This housing of a gear-oil pump holds the rotors and joins them to two pipes; 1,500 are needed a year. Measure from the shaft axis and the cover joint. A steel rotor ring, 71.88 mm across and 27.94 mm wide, turns 4 mm above the axis behind a cover with three M6 screws on a concentric 97 mm circle. Seen from the cover, the first screw sits 10° above level on the right, and two 8 mm hollow dowels on the same circle, at 45° and 225°, locate the cover. The front bearing (40 × 12 mm) starts at 71 mm, and two 42 × 7 mm shaft seals with a 2 mm washer between them start at 89 mm. The shaft is 20 mm thick, with a 21.5 mm collar, 3 mm wide, against the bearing's inner end; circlips hold the bearing and the seals in. The machine's bracket meets the housing at 92 mm, with a 50 mm bore and four M8 screws on a 68 mm square. G1 pipes enter from both sides at 64 mm, where a relief valve sits 65 mm above the axis with oil holes 10 mm either side. Suction is on the left, seen from the cover. Four M6 screws on a 43 × 28 mm rectangle, long side across the shaft, hold the valve, and a 4 mm pin 14 mm from its middle towards the bracket sets its direction. Delivery reaches 16.5 bar at 80 °C, the seals may see only inlet pressure, and suction and delivery must stay separate.

Suction and delivery each need a room behind the rotors that no cutter can reach, so I cast the body in sand with cores. Grey iron expands nearly as steel rotors do and gives the ring a running surface.

The pocket is 72 mm across and 28 mm deep, which leaves 0.12 mm of play on the ring's diameter and 0.06 mm at its ends. A 116 mm barrel makes room around it for an O-ring groove and the M6 threads. Behind the pocket floor, 7 mm thick, an 8 mm web parts the two rooms. Kidney ports open through the floor, and 3 mm deep grooves extend them towards the dead centres.

A 5 mm drilling leads oil from the shaft tunnel to suction, so the seals don't see delivery pressure. The seal bore is 42 mm and the bearing bore 40 mm, so the bearing passes in from the drive end and the seals stop on the step.

The part in build123d (millimetres):

```python
"""Body."""

from math import atan2, cos, degrees, pi, radians, sin, tan
from build123d import *

DRAFT, STOCK, BLEND, EDGE, MOUTH, LEAD_IN = 1.5, 2.5, 3, 0.5, 0.3, 1.2
M6 = (6, 1, 5)
M8 = (8, 1.25, 6.8)
G1 = (33.25, 2.309, 30.5)  # ISO 228 pipe thread
M6_DEPTH = 15
M8_DEPTH = 16
GLAND_W = 2.7
GLAND_H = 1.5
LOBES, OFFSET, ROTOR_D, POCKET_H = 4, 4, 72, 28
LOBE_CIRCLE_R = 36
ROOT_R = 30.5
KIDNEY_IN_R, KIDNEY_OUT_R, KIDNEY_FILLET, KIDNEY_LAP, PORT_WALL = 16, 30, 5.2, 0.3, 7
TIMING_W, TIMING_H, TIMING_ANGLE = 6, 3, 69  # a lobe laps each groove's end by 0.2 at dead centre
TIMING_R = ROOT_R - TIMING_W / 2
BARREL_D, BARREL_L, UNDERSIDE_SLOPE = 116, 40, 2.5
BLOCK_W, BLOCK_H, FACE_Y, MOUNT_SQUARE = 83, 82, 92, 68
PAD_Z, PAD_FRONT, PAD_BACK, PAD_BLEND = 65, 40, 84.5, 1.5
PORT_Y, PORT_X, BOSS_D = 64, 67, 55
PORT_DEPTH, PORT_BORE_DEPTH = 25, 37  # 19 of full thread and the tap's lead; drilled into the chamber
SPIGOT_D, SPIGOT_Y, BOSS_BLEND, COVE_R = 50, 111, 5, 6
CHAMBER = [(15.5, 35), (34, 35), (34, 77.5), (25.5, 78), (25.5, 65), (15.5, 63)]  # radius and y of the cored rooms
WEB = 8
DRAIN_D = 5
OIL_D = 11
OIL_X = 10
OIL_DEPTH = 38
TUNNEL_D = 22  # the shaft's way between the rooms, cored so that its wall freezes with the web
DRAIN_Y = PORT_Y - 7
COVER_RING = 78
FRONT_D = 40
FRONT_W = 12
FRONT_Y = 71
RELIEF_D, RELIEF_H, COLLAR_D, COLLAR_W, COLLAR_GAP = 34, 1.5, 21.5, 3, 1
SEAL_D = 42
SEAL_W = 7
BACKUP_T = 2
SEAL_Y, SEAL_ENTRY_D = 89, 42.6  # the seals pass the circlip groove free, and seat on a shoulder
SEAL_CLIP, SEAL_CLIP_Y = (SEAL_D, 1.75, 44.5, 1.85), SEAL_Y + 2 * SEAL_W + BACKUP_T + 0.4  # DIN 472
BEARING_CLIP = (FRONT_D, 1.75, 42.5, 1.85)
BEARING_CLIP_Y = FRONT_Y + FRONT_W
BORE_CLIPS = ((BEARING_CLIP, BEARING_CLIP_Y), (SEAL_CLIP, SEAL_CLIP_Y))
COVER_PCD = 97
COVER_ANGLE = 10
DOWEL_ANGLE = 45
DOWEL_D = 8
DOWEL_SEAT = 7.98
DOWEL_DEPTH = 9
REAM_STOCK = 0.2
VALVE_L = 55
VALVE_W = 40
POST_W = 12
PIN_D = 4
PIN_SEAT = 3.99
PIN_DEPTH = 6
PIN_AT = (0, 14)


def circle_points(d, count, start=0, up=0):
    turns = [radians(start + 360 * k / count) for k in range(count)]
    return [(d / 2 * cos(t), up + d / 2 * sin(t)) for t in turns]


def corner_points(a, b):
    return [(i * a / 2, j * b / 2) for i, j in ((-1, -1), (1, -1), (1, 1), (-1, 1))]


COVER_HOLES = circle_points(COVER_PCD, 3, COVER_ANGLE, OFFSET)
DOWEL_HOLES = circle_points(COVER_PCD, 2, DOWEL_ANGLE, OFFSET)
MOUNT_HOLES = corner_points(MOUNT_SQUARE, MOUNT_SQUARE)
VALVE_HOLES = corner_points(VALVE_L - POST_W, VALVE_W - POST_W)
OIL_HOLES = [(-OIL_X, 0), (OIL_X, 0)]
LEAN = tan(radians(DRAFT))
PAD_FACE = Plane((0, PORT_Y, PAD_Z))
MOUNT_FACE = Plane((0, FACE_Y, 0), x_dir=(1, 0, 0), z_dir=(0, 1, 0))
PORT_FACES = [Plane((side * PORT_X, PORT_Y, 0), z_dir=(side, 0, 0)) for side in (-1, 1)]


def turned(*outline):
    """A solid of revolution about z; the outline is (diameter, z)."""
    with BuildPart() as part:
        with BuildSketch(Plane.XZ):
            Polygon(*[(d / 2, z) for d, z in outline], align=None)
        revolve(axis=Axis.Z)
    return part.part


def ring(outer, inner, start, end):
    return turned((inner, start), (outer, start), (outer, end), (inner, end))


def point_length(d):
    return d / 2 / tan(radians(59))


def drill_depth(thread, depth):
    return depth + 2.5 * thread[1]


def drilled(d, depth):
    """A blind hole down from z = 0, with the drill's point."""
    return turned((0, 0), (d, 0), (d, -depth), (0, -depth - point_length(d)))


def tapped(thread, depth):
    """A countersunk blind thread down from z = 0, with its tap drill's hole."""
    d, _, core = thread
    end = drill_depth(thread, depth)
    return turned((0, 0), (d + 2 * MOUTH, 0), (d, -MOUTH), (d, -depth), (core, -depth), (core, -end), (0, -end - point_length(core)))


def pin_seat(pin, d, depth):
    """A countersunk blind hole down from z = 0, reamed to d for a tight pin."""
    core = pin - REAM_STOCK
    return turned((0, 0), (d + 2 * MOUTH, 0), (d, -MOUTH), (d, -depth), (core, -depth), (core, -depth - 1), (0, -depth - 1 - point_length(core)))


def rim(part, plane):
    """The square outer edges of a machined face, without the blunt ones where it runs out in a blend."""
    wires = ShapeList(f.outer_wire() for f in part.faces().filter_by(plane) if plane.contains(f.center()))
    return wires.sort_by(SortBy.LENGTH)[-1].edges().filter_by(GeomType.BSPLINE, reverse=True)


def kidneys(stock=0):
    """Both ports of the rotor pocket. They end at the contacts that shut the largest and the smallest cell."""
    pitch_r, half = (LOBES + 1) * OFFSET, pi / (LOBES + 1)
    start = degrees(atan2(pitch_r - LOBE_CIRCLE_R * cos(half), LOBE_CIRCLE_R * sin(half)))
    apex = Vector(KIDNEY_LAP, OFFSET - pitch_r) + Vector(KIDNEY_FILLET, KIDNEY_FILLET).rotate(Axis.Z, start)
    with BuildSketch() as sketch:
        with Locations((0, OFFSET)):
            Circle(KIDNEY_OUT_R - KIDNEY_FILLET)
        Circle(KIDNEY_IN_R + KIDNEY_FILLET, mode=Mode.SUBTRACT)
        with Locations(apex):
            Rectangle(ROTOR_D, ROTOR_D, start, align=Align.MIN, mode=Mode.INTERSECT)
        offset(amount=KIDNEY_FILLET - stock)
        mirror(about=Plane.YZ)
    return sketch.sketch


def timing_grooves():
    """They carry the kidneys' ends on to the lobes' flanks, so that a cell is shut off only at its dead centres."""
    with BuildSketch() as sketch:
        with BuildLine(mode=Mode.PRIVATE) as path:
            CenterArc((0, OFFSET), TIMING_R, -TIMING_ANGLE, 2 * TIMING_ANGLE)
        SlotArc(path.edge(), TIMING_W)
        mirror(about=Plane.YZ)
    return sketch.sketch


def chambers():
    """The cored suction (-x) and discharge (+x) rooms."""
    with BuildPart() as part:
        with BuildSketch() as section:
            Polygon(*CHAMBER, align=None)
            fillet(section.vertices(), BLEND)
        revolve(axis=Axis.Y)
        split(bisect_by=Plane.YZ.offset(WEB / 2))
        mirror(about=Plane.YZ)
    return part.part


def drive_bore():
    """(diameter, y) from the spigot's end inward: lead-in, seals, bearing, and room for the shaft's collar."""
    relief_y, collar_room = FRONT_Y - RELIEF_H, COLLAR_D + 2 * COLLAR_GAP
    return [(SEAL_ENTRY_D + 2 * MOUTH, SPIGOT_Y), (SEAL_ENTRY_D, SPIGOT_Y - MOUTH), (SEAL_ENTRY_D, SEAL_CLIP_Y), (SEAL_D, SEAL_CLIP_Y - LEAD_IN),
            (SEAL_D, SEAL_Y), (FRONT_D + MOUTH, SEAL_Y), (FRONT_D, SEAL_Y - EDGE), (FRONT_D, FRONT_Y), (RELIEF_D, FRONT_Y),
            (RELIEF_D, relief_y), (collar_room, relief_y), (collar_room, FRONT_Y - COLLAR_W - COLLAR_GAP)]


def body_casting():
    """The body's outside as cast, parted at z = 0, with stock on the faces to be machined."""
    half, low, top, back = BLOCK_W / 2, BLOCK_H / 2, PAD_Z + STOCK, FACE_Y + STOCK

    def underside(y):
        return y, (back - y) * tan(radians(UNDERSIDE_SLOPE)) - low

    cove = underside(BARREL_L + 1)
    with BuildPart() as barrel:
        with BuildSketch(Plane.YZ) as side:
            Polygon((-STOCK, top), (-STOCK - top * LEAN, 0), (-STOCK, -top), (BARREL_L - 2, -top), cove,
                    (back, -low), (back, cove[1] + 0.5), (cove[0], cove[1] + 0.5), (BARREL_L + 2, 0), (BARREL_L, top), align=None)
            fillet(side.vertices().sort_by_distance(cove)[0], COVE_R)
        extrude(amount=BARREL_D, both=True)
        with Locations((0, 0, OFFSET)):
            Cylinder(BARREL_D / 2, 2 * PORT_Y, rotation=(90, 0, 0), mode=Mode.INTERSECT)
    with BuildPart() as bosses:
        with BuildSketch(Plane((0, PORT_Y, 0))) as section:
            Rectangle(3 * PORT_X, BOSS_D / 2, align=(Align.CENTER, Align.MIN))
            Rectangle(BLOCK_W - 3, BOSS_D, align=(Align.CENTER, Align.MIN))
            fillet(section.vertices().group_by(Axis.Y)[1].sort_by(Axis.X)[1:3], BOSS_BLEND)
            split(bisect_by=Plane.XZ.offset(PORT_Y - back - 0.5))
        revolve(axis=Axis((0, PORT_Y, 0), (1, 0, 0)))
        for x, z in corner_points(2, 2 * LEAN):
            split(bisect_by=Plane((-x * (PORT_X + STOCK + 0.5), 0, 0), z_dir=(x, 0, z)))
    with BuildPart() as part:
        # Square block and valve pad
        with BuildSketch(Plane.XZ):
            Polygon((0, -top), (half - top * LEAN, -top), (half, 0), (half - top * LEAN, top), (0, top), align=None)
            mirror(about=Plane.YZ)
        extrude(amount=-SPIGOT_Y)
        with BuildSketch(Plane.YZ) as side:
            Polygon(underside(PAD_FRONT - 3), (back, -low), (back + low * LEAN, 0), (back, low), (PAD_BACK + (top - low) * LEAN, low),
                    (PAD_BACK, top), (PAD_FRONT, top), align=None)
            fillet(side.vertices().sort_by_distance((PAD_BACK, low))[0], BLEND)
        extrude(amount=BLOCK_W, both=True, mode=Mode.INTERSECT)
        outer = [e for e in part.edges() if abs(e.center().X) > half - BLEND and e.center().Y < back - 1]
        fillet([e for e in outer if 1 < abs(e.center().Z) < top - 1], 2)
        add(barrel.part)
        add(bosses.part)
        fillet(part.edges().sort_by_distance((0, PAD_FRONT, OFFSET + BARREL_D / 2))[0], PAD_BLEND)
        spigot, end = SPIGOT_D + 2 * STOCK, SPIGOT_Y + STOCK
        add(turned((0, back), (spigot + 2 * BLEND, back), (spigot, back + BLEND), (spigot, end), (0, end + 1.5)), rotation=(-90, 0, 0))
    return part.part


cut = Mode.SUBTRACT
along_shaft = Plane((0, 0, 0), z_dir=(0, 1, 0))
bore = drive_bore()
with BuildPart() as part:
    add(body_casting())
    add(chambers(), mode=cut)
    # Cover joint, port faces, valve pad and spigot end
    with Locations((0, 0, PAD_Z)):
        Box(2 * PORT_X, SPIGOT_Y, 2 * PAD_Z, align=(Align.CENTER, Align.MIN, Align.MAX), mode=Mode.INTERSECT)
    # Mounting face, spigot, bore for bearing and seals, circlip grooves
    with Locations(along_shaft):
        add(turned((SPIGOT_D, FACE_Y), (2 * BARREL_D, FACE_Y), (2 * BARREL_D, SPIGOT_Y),
                   (SPIGOT_D - 2 * EDGE, SPIGOT_Y), (SPIGOT_D, SPIGOT_Y - EDGE)), mode=cut)
        add(turned((0, 0), (TUNNEL_D, 0), (TUNNEL_D, bore[-1][1]), *bore[::-1], (0, SPIGOT_Y)), mode=cut)
        for (_, _, groove_d, groove_w), y in BORE_CLIPS:
            add(ring(groove_d, 0, y, y + groove_w), mode=cut)
    for face in (Plane.XZ, MOUNT_FACE, PAD_FACE, *PORT_FACES):
        chamfer(rim(part, face), EDGE)
    with Locations(MOUNT_FACE), Locations(*MOUNT_HOLES):
        add(tapped(M8, M8_DEPTH), mode=cut)
    # Rotor pocket, O-ring groove, screws, dowels, kidneys and timing grooves
    with Locations(Plane.XZ):
        with Locations((0, OFFSET)):
            add(turned((0, 0), (ROTOR_D + 2 * EDGE, 0), (ROTOR_D, -EDGE), (ROTOR_D, -POCKET_H), (0, -POCKET_H)), mode=cut)
            add(ring(COVER_RING + 2 * GLAND_W, COVER_RING, -GLAND_H, 0), mode=cut)
        with Locations(*COVER_HOLES):
            add(tapped(M6, M6_DEPTH), mode=cut)
        with Locations(*DOWEL_HOLES):
            add(pin_seat(DOWEL_D, DOWEL_SEAT, DOWEL_DEPTH), mode=cut)
    with BuildSketch(Plane.XZ.offset(-POCKET_H)):
        add(kidneys())
    extrude(amount=-PORT_WALL - BLEND, mode=cut)
    with BuildSketch(Plane.XZ.offset(-POCKET_H)):
        add(timing_grooves())
    extrude(amount=-TIMING_H, mode=cut)
    # Ports, and the drain from the shaft to suction
    with Locations(*PORT_FACES):
        add(turned((0, 0), (G1[0] + 2 * MOUTH, 0), (G1[0], -MOUTH), (G1[0], -PORT_DEPTH), (G1[2], -PORT_DEPTH),
                   (G1[2], -PORT_BORE_DEPTH), (0, -PORT_BORE_DEPTH)), mode=cut)
    with BuildSketch(Plane.YZ):
        with Locations((DRAIN_Y, 0)):
            Circle(DRAIN_D / 2)
    extrude(amount=-KIDNEY_OUT_R, mode=cut)
    # Valve pad
    with Locations(PAD_FACE):
        with Locations(*VALVE_HOLES):
            add(tapped(M6, M6_DEPTH), mode=cut)
        with Locations(*OIL_HOLES):
            add(drilled(OIL_D, OIL_DEPTH), mode=cut)
        with Locations(PIN_AT):
            add(pin_seat(PIN_D, PIN_SEAT, PIN_DEPTH), mode=cut)

result = part.part
```
